The rear sleeve of a magnetic carriage ends in an aluminium neck, threaded M48 × 1 over its last 11 mm. The front sleeve's lip turns round that neck. This part goes on the neck's end and keeps the two sleeves together.

Measured forward from the neck's shoulder:

- The neck ends at 20.7 mm.
- A wave spring, 53.4 × 48.6 mm, starts at 10 mm. It is 2.9 mm high when free, has 16 N/mm, and must give 27 N without adjustment by feel.
- A shield ring starts at 24.5 mm.

The room around the neck is Ø55.5 and turns separately. A Ø40 tube runs through the middle. A loose guide bush, Ø43.96 outside, sits in the neck's mouth and must be kept in.

Pulling the rear sleeve back while the front one is locked loads this part with about 273 N. Strong magnets start 34 mm ahead of the shoulder and end 8 mm behind it. The fitter reaches it only from the front. It is baked at 230 °C in air, and we need 60 a year.

The spring's force must come from the parts, not from the fitter's feel. So the ring is a cap nut that is screwed down until its floor meets the neck's end. The floor lies 9.5 mm inside, which puts the rear face at 20.7 − 9.5 = 11.2 mm. The spring is then 1.2 mm high and gives 16 × (2.9 − 1.2) = 27 N.

The ring is turned from 304. This steel is hardly magnetic, so the magnets on both sides do not drag on it, and it is less likely to seize on the neck than an aluminium thread.

Seven millimetres of thread carry 273 N with 273 / (π × 48 × 7) = 0.3 N/mm². Beyond them a Ø48.4 relief, 2.5 mm long, lets the threading tool run out and the neck reach the floor. The floor is 3 mm thick and stops 0.8 mm short of the shield. Its Ø41 bore clears the tube and holds the bush in.

At Ø54 the ring backs the whole spring and clears its room by 0.75 mm a side. Two slots in the front face take a spanner.

The part in CadQuery (millimetres):

```python
"""Link ring. Ties the two sleeves together. It is screwed tight on the neck's end, which sets the wave spring's height.
z = 0 is the ring's rear face, 11.2 ahead of the neck's shoulder, and z points forward."""

import cadquery as cq

EDGE = 0.3
CAP_BORE = 41
NECK_D = 48
LINK_D, LINK_THREAD_L, LINK_RELIEF_D, LINK_RELIEF_L, LINK_FACE_T = 54, 7, 48.4, 2.5, 3
LINK_L = LINK_THREAD_L + LINK_RELIEF_L + LINK_FACE_T
LINK_SLOT_W, LINK_SLOT_DEPTH = 4, 1.5


def half_section(*corners):
    """Half the section of a turned piece, from (diameter, z) corners."""
    return cq.Workplane("XZ").polyline([(d / 2, z) for d, z in corners]).close()


floor = LINK_L - LINK_FACE_T
link = (
    half_section((NECK_D, 0), (LINK_D, 0), (LINK_D, LINK_L), (CAP_BORE, LINK_L), (CAP_BORE, floor),
                 (LINK_RELIEF_D, floor), (LINK_RELIEF_D, LINK_THREAD_L), (NECK_D, LINK_THREAD_L))
    .revolve(360, (0, 0, 0), (0, 1, 0))
    .edges(cq.selectors.RadiusNthSelector(-1))
    .chamfer(EDGE)
)

# slots for the face spanner
slots = (
    cq.Workplane("XY", origin=(0, 0, LINK_L - LINK_SLOT_DEPTH))
    .box(2 * LINK_D, LINK_SLOT_W, LINK_SLOT_DEPTH, centered=(True, True, False))
)

result = link.cut(slots)
```
